This body carries a folding brake lever on the bike's master cylinder. Datum: reach pivot axis, middle plane; x along the adjusting stem, z up; mm.

- Cylinder bolt: 8 mm at (51.2, 23.2), between ears 12 apart.
- Piston: touches at (47.2, 45.2), pushes along 214° with 960 N, 1,440 N in panic.
- Rest stop: (79, 25), on the +y side. Switch: same side, at z −20.
- Pivot: bush 6.97 across, 5.15 long, clamped in a swinging 5.2 fork, closed 6 from the axis, with cheeks 8 in radius.
- Knuckle: at full forward swing its flat lies 4.5 from the axis, facing 223°, and must be stopped there. A 3 mm return spring presses along 223°, 8.4 off the axis towards 133°. Room ends 11.7 out, in corners of radius 1.6. The corner between the flat and the fork's end is cut away, 2 along the flat and 2.9 along the end.
- Stem: at y 18.5; 5.97 journal to x 17, M5 × 0.8 from 19 to 26.5; thrust 780 N. It moves 2.95 out, 1.4 in, where the 17 mm knob must stop at x 7. Its sprung 2.5 mm ball, at x 14.5, needs six clicks a turn.

Wet, muddy use; 2,000 a year.

The piston load and a light lever point to aluminium 7075-T6, milled from plate and black anodised.

The body is 11 mm thick, with 1.5 mm pockets on both faces to save mass. Only the boss rises to 11.8 mm, which leaves 0.2 mm between the ears; its bore is 8 H7. The piston meets a round lobe, 8.8 mm across, that slides on it by 0.16 mm a degree as the lever turns, and so needs grease. The tail has a pad for the stop, and a post down to z −23.5 covers the switch.

The tongue is 5 mm thick, so it floats by 0.15 mm on the clamped bush. Its finger seats the return spring and lies flat on the knuckle at the end of the forward swing. A square end would then catch in the rounded corners of the knuckle's recess: they would leave it 0.02 mm a side, and the tongue can float 0.075 mm either way. So the end's upper and lower edges have a 0.4 mm chamfer, which leaves 0.10 mm a side.

The stem's hole starts at a flat face at x 7, which also stops the knob. A 7.5 mm countersink leads the ball in. The corners of a broached hexagon, 5.9 mm across flats, make the six click grooves. They end at x 17 inside a bore that runs to 19, so a second pass of drill and reamer can clear the chips.

CAD program (build123d, mm):

```python
"""Adapter."""

from math import acos, asin, degrees, hypot, radians, tan
from build123d import *

ADAPTER_ANGLE = 56
BODY_T, BODY_EDGE, ARM_T, TONGUE_T = 11, 0.4, 7, 5
MOUNT, MOUNT_D = (51.2, 23.2), 8  # H7, for the master cylinder's 8 mm pivot bolt
BOSS_D, BOSS_T = 16.8, 11.8  # between cylinder ears 12 apart
LOBE, LOBE_D = (43.6, 42.7), 8.8
SEAT_X, POST_Z, POCKET_DEPTH, BLEND_R = 7, -23.5, 1.5, 3.5
BODY_END = [(SEAT_X, 23, 0.6), (SEAT_X, 9.5, BLEND_R), (5.8, 6.5, 0.6), (8.4, 3.2, 6), (10, -3.2, 0.6)]
FRONT_CORNERS = [(40, 0.4, 6), (55.5, 13.1, BLEND_R)]
TAIL = [(82, 21.6, 0.8), (82.4, 24.2, 0.8), (75.8, 25.6, 1), (73.8, 24.4, BLEND_R), (56, 28.8, 0)]
BOSS_WEB = [(59, 22, 0), (48, 30, 0)]
NECK = [(45.3, 28, 0), (45.3, 42, 0), (41, 44, 0)]
REAR_CORNERS = [(31.2, 34.2, 6), (17.5, 23.9, 6)]
POST = [(74.8, 21.3, 1), (80, 18.8, 0), (85, 20, 0), (85, 28, 0), (76.6, 28, 0)]
POCKET = [(9.7, 6, 8), (11.3, -0.3, 2.8), (39.8, 3.7, 4), (54, 16.5, 0),
          (50.5, 25.4, 0), (40.3, 29.2, 3), (30.9, 30.9, 2.8), (10.7, 14.5, 2.8)]
EYE_R, FRONT_Y, FRONT_KNEE_X, FINGER_X = 8, -9.7, -9.4, -9.2
HUB_R, NOTCH_R, SWING_OUT = 5.75, 2.5, 9  # the finger lies flat on the knuckle after this forward swing
FINGER_EDGE = 0.4  # chamfer at the finger's end, clear of the rounded corners in the knuckle's recess
TONGUE_ROOT = [(6.4, 8, 0), (5.5, HUB_R, 1.6), (0, HUB_R, 0), (0, -4.4, 0), (20, -2, 0)]
BUSH_D = 7
STEM_Y = 18.5
JOURNAL_D = 6
STEM_THREAD = 5
STEM_PITCH = 0.8
BORE_END, TAP_END, DRILL_END, MOUTH_D = 19, 29.5, 32, 7.5  # the countersunk mouth leads the index ball in
INDEX_HEX, GROOVE_END = 5.9, 17  # a broached hexagon whose corners are the six index grooves
WEB_Y = -4.5
UP, DOWN = (Align.CENTER, Align.CENTER, Align.MIN), (Align.CENTER, Align.CENTER, Align.MAX)


def polar(radius, angle, centre=(0, 0)):
    return Vector(centre) + Vector(radius, 0).rotate(Axis.Z, angle)


def rounded(corners):
    with BuildSketch(mode=Mode.PRIVATE) as sketch:
        with BuildLine():
            FilletPolyline([c[:2] for c in corners], radius=[c[2] for c in corners], close=True)
        make_face()
    face = sketch.face()
    return face if face.normal_at().Z > 0 else -face


def blend(sketch, radius, *corners):
    for corner in corners:
        fillet(sketch.vertices().sort_by_distance(Vector(corner))[0], radius)


def eye_tangent():
    """Where the slanted front of the knuckle and of the tongue runs into the eye."""
    knee = hypot(FRONT_KNEE_X, FRONT_Y)
    return polar(EYE_R, 180 + degrees(asin(-FRONT_Y / knee) + acos(EYE_R / knee)))


def drill_point(diameter, angle=140):
    return diameter / 2 / tan(radians(angle / 2))


def drilled(diameter, depth):
    """The room that a drill leaves below z = 0, with its point."""
    with BuildPart(mode=Mode.PRIVATE) as hole:
        Cylinder(diameter / 2, depth, align=DOWN)
        with Locations((0, 0, -depth)):
            Cone(0, diameter / 2, drill_point(diameter), align=DOWN)
    return hole.part


def tongue_outline():
    """The eye that turns in the knuckle, with the finger that seats the return spring and stops the swing."""
    notch = polar(HUB_R + NOTCH_R, 180 + SWING_OUT - degrees(asin((WEB_Y + NOTCH_R) / (HUB_R + NOTCH_R))))
    heel = polar(NOTCH_R, SWING_OUT - 90, notch)
    tip = Axis(heel, polar(1, SWING_OUT)).intersect(Plane((FINGER_X, FRONT_Y), z_dir=polar(1, SWING_OUT)))
    hub, flank, root = notch.normalized() * HUB_R, polar(HUB_R, ADAPTER_ANGLE + 90), polar(EYE_R, ADAPTER_ANGLE)
    with BuildSketch(mode=Mode.PRIVATE) as eye:
        with BuildLine():
            Polyline(eye_tangent(), (FINGER_X, FRONT_Y), tip, heel)
            RadiusArc(heel, hub, -NOTCH_R)
            RadiusArc(hub, flank, HUB_R)
            Line(flank, root)
            RadiusArc(root, eye_tangent(), EYE_R)
        make_face()
        blend(eye, 1, (FINGER_X, FRONT_Y))
        blend(eye, 0.5, tip)
    with BuildSketch(mode=Mode.PRIVATE) as sketch:
        add(rounded(TONGUE_ROOT))
        add(eye.sketch, rotation=-ADAPTER_ANGLE)
        blend(sketch, BLEND_R, polar(EYE_R, -27))
    return sketch.face()


def finger_edges():
    """Planes across the upper and lower edges of the finger's end, with x into the finger and y outward."""
    inward = SWING_OUT - ADAPTER_ANGLE
    end = Vector(FINGER_X, FRONT_Y).rotate(Axis.Z, -ADAPTER_ANGLE)
    return [Plane(end + Vector(0, 0, side * TONGUE_T / 2), x_dir=polar(1, inward), z_dir=polar(side, inward - 90))
            for side in (1, -1)]


def arms_outline():
    """The body with the piston lobe and the tail."""
    with BuildSketch(mode=Mode.PRIVATE) as sketch:
        add(rounded(BODY_END + FRONT_CORNERS + TAIL + NECK + REAR_CORNERS))
        with Locations(MOUNT):
            Circle(BOSS_D / 2 + BODY_EDGE)
        with Locations(LOBE):
            Circle(LOBE_D / 2)
        blend(sketch, BLEND_R, polar(BOSS_D / 2, 35, MOUNT), polar(BOSS_D / 2, 130, MOUNT), polar(LOBE_D / 2, -65, LOBE))
        blend(sketch, 10, polar(LOBE_D / 2, 185, LOBE))
    return sketch.face()


def body_outline():
    (front, tail), (lobe, rear) = FRONT_CORNERS, REAR_CORNERS
    with BuildSketch(mode=Mode.PRIVATE) as sketch:
        add(rounded(BODY_END + [front, (*tail[:2], 2), *BOSS_WEB, (*lobe[:2], 2), rear]))
        with Locations(MOUNT):
            Circle(BOSS_D / 2 + BODY_EDGE)
        blend(sketch, BLEND_R, polar(BOSS_D / 2, -30, MOUNT), polar(BOSS_D / 2, 122, MOUNT))
    return sketch.face()


def pocket_outline():
    with BuildSketch(mode=Mode.PRIVATE) as sketch:
        add(rounded(POCKET))
        with Locations(MOUNT):
            Circle(BOSS_D / 2 + BODY_EDGE, mode=Mode.SUBTRACT)
        blend(sketch, 2.8, polar(BOSS_D / 2, 145, MOUNT), polar(BOSS_D / 2, -80, MOUNT))
    return sketch.face()


def post_outline():
    with BuildSketch(mode=Mode.PRIVATE) as sketch:
        add(arms_outline())
        add(rounded(POST), mode=Mode.INTERSECT)
    return sketch.face()


with BuildPart() as adapter:
    extrude(body_outline(), BODY_T / 2, both=True)
    for side in (1, -1):
        extrude(Pos(0, 0, side * (BODY_T / 2 - POCKET_DEPTH)) * pocket_outline(), side * BODY_T, mode=Mode.SUBTRACT)
    chamfer(adapter.edges().group_by(Axis.Z)[0] + adapter.edges().group_by(Axis.Z)[-1], BODY_EDGE)
    extrude(arms_outline(), ARM_T / 2, both=True)
    extrude(tongue_outline(), TONGUE_T / 2, both=True)
    with BuildSketch(*finger_edges()):  # chamfers, cut straight across the finger's end
        Polygon((-FINGER_EDGE, -2 * FINGER_EDGE), (2 * FINGER_EDGE, FINGER_EDGE), (-FINGER_EDGE, FINGER_EDGE), align=None)
    extrude(amount=5, both=True, mode=Mode.SUBTRACT)
    extrude(post_outline(), POST_Z)
    with Locations(*[Pos(*MOUNT, side * BODY_T / 2) * Rot(90 - 90 * side, 0, 0) for side in (1, -1)]):
        Cone(BOSS_D / 2, BOSS_D / 2 - (BOSS_T - BODY_T) / 2, (BOSS_T - BODY_T) / 2, align=UP)
    with Locations(MOUNT):
        Hole(MOUNT_D / 2)
    Hole(BUSH_D / 2)
    with Locations(Plane((SEAT_X, STEM_Y, 0), x_dir=(0, 1, 0), z_dir=(-1, 0, 0))):
        add(drilled(STEM_THREAD - STEM_PITCH, DRILL_END - SEAT_X), mode=Mode.SUBTRACT)
        Cylinder(STEM_THREAD / 2, TAP_END - SEAT_X, align=DOWN, mode=Mode.SUBTRACT)
        Cylinder(JOURNAL_D / 2, BORE_END - SEAT_X, align=DOWN, mode=Mode.SUBTRACT)
        Cone(0, MOUTH_D / 2, MOUTH_D / 2, align=DOWN, mode=Mode.SUBTRACT)
    with BuildSketch(Plane.YZ.offset(SEAT_X)):
        with Locations((STEM_Y, 0)):
            RegularPolygon(INDEX_HEX / 2, 6, major_radius=False)
    extrude(amount=GROOVE_END - SEAT_X, mode=Mode.SUBTRACT)

result = adapter.part
```
